- A hollow post that carries a water cannon above a robot's deck and leads the water up to it.
- Datum: deck level, on the post's axis, z up.
- Mounting flange: stainless, from z -18 to 0, bored 76.15. It slides on from below and must end up at z 0.
- Below it: a pipe flange with a 75 mm bore from z -18 to -32, in which the joint must be watertight yet come apart.
- Above: a stainless spindle tube, 70 outside and 65 inside, starts at z 74 and becomes one piece with the post.
- Waterway: 65 mm.
- Load: 340 N m of bending at z 0 from the jet's recoil at 1.0 MPa; 1.5 MPa proof pressure.
- Outdoor, wet, -20 to 60 °C.
- 200 a year.

Water inside and welding at both joints point to 304, turned from hollow bar. The body is 76 outside and 65 inside. Its section modulus is about 20,000 mm³, so 340 N m gives only 17 MPa; the seal and the joints set the wall.

The flange slides up the 76 mm seat and stops on an 82 mm collar, which puts its face at deck level without a jig. The collar tapers back to 76 above. At the top a 2.5 mm chamfer brings the edge down near the spindle's 70 mm and makes room for the weld.

Below the flange a 74.85 mm spigot enters the 75 bore. Its groove, 70.8 at the root, squeezes a 2.5 mm O-ring by 16 % and leaves 2.9 mm of wall. The spigot ends 1 mm clear of the bore's floor. Welding can distort it, so spigot and groove are ground last.

The model, in FreeCAD:

```python
"""Pedestal. From the deck up; its spigot passes through its flange and seals in the riser's."""

import FreeCAD as App
import Part
from FreeCAD import Vector

DECK_Z = 445
BORE = 65
FLANGE_T = 18
PEDESTAL_D, PEDESTAL_COLLAR, PAN_DISC_Z = 76, 82, 527
NECK = 8
GROOVE_W = 3.4  # for O-rings of 2.5


def section(*corners):
    """The half section of a round piece through (diameter, z); a third number chamfers that corner."""
    points = []
    for before, here, after in zip(corners[-1:] + corners[:-1], corners, corners[1:] + corners[:1]):
        at = Vector(here[0] / 2, 0, here[1])
        if len(here) > 2:
            points += [at + (Vector(p[0] / 2, 0, p[1]) - at).normalize() * here[2] for p in (before, after)]
        else:
            points.append(at)
    return Part.Face(Part.makePolygon(points + points[:1]))


def groove(d, root, z, width=GROOVE_W):
    """The corners of a groove, for a section that runs toward +z."""
    return (d, z - width / 2), (root, z - width / 2), (root, z + width / 2), (d, z + width / 2)


SPIGOT_D = 74.85
RING_ROOT = 70.8

top, end = PAN_DISC_Z - NECK - DECK_Z, -FLANGE_T - 13
profile = section((BORE, end), (SPIGOT_D, end, 1), *groove(SPIGOT_D, RING_ROOT, end + 6), (SPIGOT_D, 1 - FLANGE_T), (PEDESTAL_D, 1 - FLANGE_T), (PEDESTAL_D, 0),
                  (PEDESTAL_COLLAR, 0), (PEDESTAL_COLLAR, 2), (PEDESTAL_D, 6), (PEDESTAL_D, top, 2.5), (BORE, top))
pedestal = profile.revolve(Vector(0, 0, 0), Vector(0, 0, 1), 360)

result = pedestal
Part.show(result)
```
